- Lower half of a toy quadcopter's pull-out battery case.
- Datum: floor under the aircraft's centre; tail +y, z up, mm.
- Aircraft: guides 31.5 apart, rails at z 16.25, case from y −30 to 47.5. The tail wall's inner face is at y 45.1; its notch, 10.8 wide, has its edge at z 12.9. The case must lock there and free with one hand, using a few newtons.
- Lid: meets at z 22.5, glued.
- Cell: 28 × 55 × 8.5, with a 3 long protection board ahead of it. It must be closed off from fingers and from the charger's heat.
- Plug: 10 × 4.4 × 6, face at y −30, centred on z 22.5; flange 12 wide, 1.1 to 2.1 behind the face.
- Charging board: 26 × 8 × 1, underside z 20.2, centre y 42.2, holes Ø2 at x ±11, y 40.3. Its micro-USB socket, at x 0, and its lamp, at x −6.4, face the tail, centred on z 22.5. The USB lead pushes it forward with up to 35 N.
- 50,000 a year, plus spares.

The case must lock without an opening into the cell's room, so the latch is a tongue under a closed floor, moulded in one with the ABS tray. A slide from the tail forms the gap between them.

The tongue is 10 mm wide, 1.4 mm thick at its root and 24.5 mm long. Its square barb reaches 1 mm past the notch's edge, 17.4 mm from the root. Lifting it strains the root by 1.5 × 1.4 × 1 / 17.4² = 0.7 %, which ABS takes again and again, and a thumb near the end needs about 2 N. The tongue sticks out behind the tail, with a ridge for grip.

Inside, a wall separates the cell from the charging board, which has two air slots below it. Two 1.8 mm pegs hold the board against the USB lead: 35 N on 5.1 mm² is 7 MPa. Ribs behind the plug's flange do the same at the front. Small tongues at the seam centre the lid for gluing.

The part in FreeCAD (millimetres):

```python
"""Battery tray. ."""

import math
import FreeCAD as App
import Part
from FreeCAD import Vector

WALL = 1.0
RIB_DRAFT = 0.6
CORNER_R, ROOT_R = WALL / 2, 0.3  # inside corners between walls, and at the foot of ribs and bosses where room is short
TAIL = 47.5
ARM_DRAFT = 2.2  # the tray's outer walls and its hollow
PACK_HALF = 15.5
PACK_FRONT = -30
PACK_BOTTOM = 16.3
PACK_SEAM = 22.5
PACK_WALL = 1
PACK_EDGE = 0.7
CELL, CELL_BOARD, CELL_FRONT = (28, 55, 8.5), 3, -21.5  # the pouch, and the protection board that is taped to its front
CELL_END = CELL_FRONT + CELL_BOARD + CELL[1]
LATCH_ROOT, LATCH_CATCH, LATCH_END, LATCH_HALF = 27.5, 44.9, 52, 5
LATCH_Z, LATCH_THICK, LATCH_BARB = 13, 1.4, 1.1
CONTACT_HALF = 5
CONTACT_HEIGHT = 4.4
CHARGE_Y = 42.2
CHARGE_Z = 20.2
CHARGE_PEGS, CHARGE_HOLE, CHARGE_LAMP_X = [(-11, -1.9), (11, -1.9)], 2, -6.4
tan = lambda degrees: math.tan(math.radians(degrees))


def outline(x0, x1, y0, y1, r, z):
    """A rectangle at height z, with corners of radius r."""
    if r == 0:
        return Part.makePolygon([Vector(x0, y0, z), Vector(x1, y0, z), Vector(x1, y1, z), Vector(x0, y1, z), Vector(x0, y0, z)])
    up = Vector(0, 0, 1)
    return Part.Wire([
        Part.makeLine(Vector(x0 + r, y0, z), Vector(x1 - r, y0, z)),
        Part.makeCircle(r, Vector(x1 - r, y0 + r, z), up, 270, 360),
        Part.makeLine(Vector(x1, y0 + r, z), Vector(x1, y1 - r, z)),
        Part.makeCircle(r, Vector(x1 - r, y1 - r, z), up, 0, 90),
        Part.makeLine(Vector(x1 - r, y1, z), Vector(x0 + r, y1, z)),
        Part.makeCircle(r, Vector(x0 + r, y1 - r, z), up, 90, 180),
        Part.makeLine(Vector(x0, y1 - r, z), Vector(x0, y0 + r, z)),
        Part.makeCircle(r, Vector(x0 + r, y0 + r, z), up, 180, 270),
    ])


def drafted(plan, z0, z1, draft):
    """The plan at z0, carried up or down to z1 and narrowing by the draft."""
    x0, x1, y0, y1, r = plan
    inset = abs(z1 - z0) * tan(draft)
    end = outline(x0 + inset, x1 - inset, y0 + inset, y1 - inset, max(r - inset, 0), z1)
    return Part.makeLoft([outline(x0, x1, y0, y1, r, z0), end], True, True)


def rib(x0, x1, y0, y1, z0, z1, draft=RIB_DRAFT):
    return drafted((x0, x1, y0, y1, 0), z0, z1, draft)


def block(x0, x1, y0, y1, z0, z1):
    return Part.makeBox(abs(x1 - x0), abs(y1 - y0), abs(z1 - z0), Vector(min(x0, x1), min(y0, y1), min(z0, z1)))


def peg(x, y, d, z0, z1, draft=RIB_DRAFT):
    """A boss or core pin that is d across at z0."""
    high = z1 - z0
    return Part.makeCone(d / 2, d / 2 - high * tan(draft), high, Vector(x, y, z0))


def across(points, x0, x1):
    """A side view (y, z) carried along x."""
    corners = [Vector(x0, y, z) for y, z in points]
    return Part.Face(Part.makePolygon(corners + corners[:1])).extrude(Vector(x1 - x0, 0, 0))


def rooted(shape, level, radius=CORNER_R):
    """A rib or boss with a radius round its foot, where it stands on a floor or hangs from a ceiling at that level."""
    box = shape.BoundBox
    back = level - math.copysign(WALL, box.Center.z - level)
    plate = block(box.XMin - 2, box.XMax + 2, box.YMin - 2, box.YMax + 2, back, level)
    whole = plate.fuse(shape).removeSplitter()
    foot = [e for e in whole.Edges
            if abs(e.CenterOfMass.z - level) < 0.01
            and abs(e.CenterOfMass.x - box.Center.x) < box.XLength / 2 + 1
            and abs(e.CenterOfMass.y - box.Center.y) < box.YLength / 2 + 1]
    return whole.makeFillet(radius, foot).cut(plate)


def pack_plan(wall=0.0):
    return (wall - PACK_HALF, PACK_HALF - wall, PACK_FRONT + wall, TAIL - wall, 1.5)


def pack_ports(z):
    """Notches at the seam for the plug, the micro-USB socket and the charging lamp."""
    return [block(-CONTACT_HALF, CONTACT_HALF, PACK_FRONT - 1, PACK_FRONT + 1.5, PACK_SEAM, PACK_SEAM + math.copysign(CONTACT_HEIGHT / 2, z)),
            block(-4.2, 4.2, TAIL - 1.5, TAIL + 1, PACK_SEAM, PACK_SEAM + math.copysign(1.7, z)),
            block(CHARGE_LAMP_X - 0.6, CHARGE_LAMP_X + 0.6, TAIL - 1.5, TAIL + 1, PACK_SEAM, PACK_SEAM + math.copysign(0.6, z))]


def cell_wall(root, half):
    """One half of the wall between the cell and the charging board."""
    return rib(-half, half, CELL_END + 0.4, CELL_END + 1.45, root, PACK_SEAM)


def tray_skin():
    skin = drafted(pack_plan(), PACK_SEAM, PACK_BOTTOM, ARM_DRAFT)
    return skin.makeChamfer(PACK_EDGE, [e for e in skin.Edges if e.CenterOfMass.z < PACK_BOTTOM + 0.01])


def latch_gap():
    """The room between the tray's floor and its latch; it widens toward the tail."""
    top, opens = LATCH_Z + LATCH_THICK, (TAIL - LATCH_ROOT) * tan(RIB_DRAFT)
    side = [(LATCH_ROOT, top), (LATCH_END + 20, top - (LATCH_END + 20 - LATCH_ROOT) * tan(RIB_DRAFT)), (LATCH_END + 20, PACK_BOTTOM), (TAIL - 1, PACK_BOTTOM), (LATCH_ROOT, PACK_BOTTOM - opens)]
    gap = across(side, -LATCH_HALF - 0.1, LATCH_HALF + 0.1)
    return gap.makeFillet(CORNER_R, [e for e in gap.Edges if e.BoundBox.XLength > 1 and e.CenterOfMass.y < LATCH_ROOT + 0.01])


def battery_latch():
    """A tongue under the closed floor, with a square barb and a ridge for the thumb; pinching it against the tail's top frees the battery with about 2 N."""
    tip, ramp = LATCH_Z - LATCH_BARB, 2.4
    side = [(LATCH_ROOT - 1.4, PACK_BOTTOM), (LATCH_ROOT - 1.2, LATCH_Z), (LATCH_CATCH - 0.5 - ramp, LATCH_Z), (LATCH_CATCH - 0.5, tip), (LATCH_CATCH, tip), (LATCH_CATCH, LATCH_Z),
            (LATCH_END - 1.6, LATCH_Z), (LATCH_END - 1.2, tip), (LATCH_END - 0.2, tip), (LATCH_END, LATCH_Z), (LATCH_END, PACK_BOTTOM)]
    gusset = [(LATCH_ROOT - 8, PACK_BOTTOM), (LATCH_ROOT - 1.2, LATCH_Z), (LATCH_ROOT - 1.2, PACK_BOTTOM)]
    latch = across(side, -LATCH_HALF, LATCH_HALF)
    root = across([*side[:2], (LATCH_ROOT, LATCH_Z), (LATCH_ROOT, PACK_BOTTOM)], -LATCH_HALF, LATCH_HALF)
    latch = latch.fuse(rooted(root, PACK_BOTTOM)).removeSplitter()
    latch = latch.fuse([across(gusset, s * LATCH_HALF, s * (LATCH_HALF - WALL)) for s in (-1, 1)]).removeSplitter()
    latch = latch.common(rib(-LATCH_HALF, LATCH_HALF, 0, LATCH_END + 1, PACK_BOTTOM, tip))
    return latch.cut(latch_gap()).removeSplitter()


floor, inner = PACK_BOTTOM + PACK_WALL, PACK_HALF - PACK_WALL
tray = tray_skin()

# Two rooms, for the cell and for the charging board, with a wall between them
hollow = drafted(pack_plan(PACK_WALL + 0.02), PACK_SEAM, floor, ARM_DRAFT)
for room in hollow.cut(cell_wall(floor, PACK_HALF)).Solids:
    corners = [e for e in room.Edges
               if e.CenterOfMass.z < floor + 0.1
               or abs(e.CenterOfMass.y - CELL_END) < 2 and e.CenterOfMass.z < PACK_SEAM - 0.1]
    tray = tray.cut(room.makeFillet(CORNER_R, corners))
tray = tray.cut(pack_ports(-1))
tray = tray.fuse(battery_latch()).removeSplitter()
tray = tray.cut([block(x - 0.7, x + 0.7, CHARGE_Y - 3, CHARGE_Y + 3, PACK_BOTTOM, floor) for x in (-7.6, 7.6)])  # air for the charger
plug_rib = rib(-CONTACT_HALF - 0.5, CONTACT_HALF + 0.5, PACK_FRONT + 4.5, PACK_FRONT + 5.5, floor, PACK_SEAM - CONTACT_HEIGHT / 2)
tray = tray.fuse(rooted(plug_rib, floor)).removeSplitter()  # under the plug

for x, y in CHARGE_PEGS:  # under the charging board; the pegs keep the USB plug from pushing it into the cell
    stands = [rib(x - 0.55, x + 0.55, CHARGE_Y + y, TAIL - 0.6, floor, CHARGE_Z), peg(x, CHARGE_Y + y, 2.8, floor, CHARGE_Z)]
    tray = tray.fuse([rooted(stand, floor, ROOT_R).common(tray_skin()) for stand in stands]).removeSplitter()
    tray = tray.fuse(peg(x, CHARGE_Y + y, CHARGE_HOLE - 0.2, CHARGE_Z, CHARGE_Z + 1.4, 2)).removeSplitter()

for s in (-1, 1):
    stop = rooted(rib(-0.6, 0.6, 2.15, 6, floor, PACK_SEAM + 1), floor)  # behind the plug's flange
    tray = tray.fuse(stop.translated(Vector(s * (CONTACT_HALF + 0.7), PACK_FRONT, 0))).removeSplitter()
    for y in (PACK_FRONT + 3.8, CHARGE_Y):  # tongues that centre the lid
        tip = rib(-0.45, 0.45, -1.4, 1.4, PACK_SEAM, PACK_SEAM + 1.2, 3).translated(Vector(-s * 0.23, 0, 0))
        tongue = rib(-0.75, 0.75, -1.5, 1.5, floor, PACK_SEAM).fuse(tip)
        tray = tray.fuse(tongue.translated(Vector(s * (inner - 0.3), y, 0))).removeSplitter()

result = tray
Part.show(result)
```
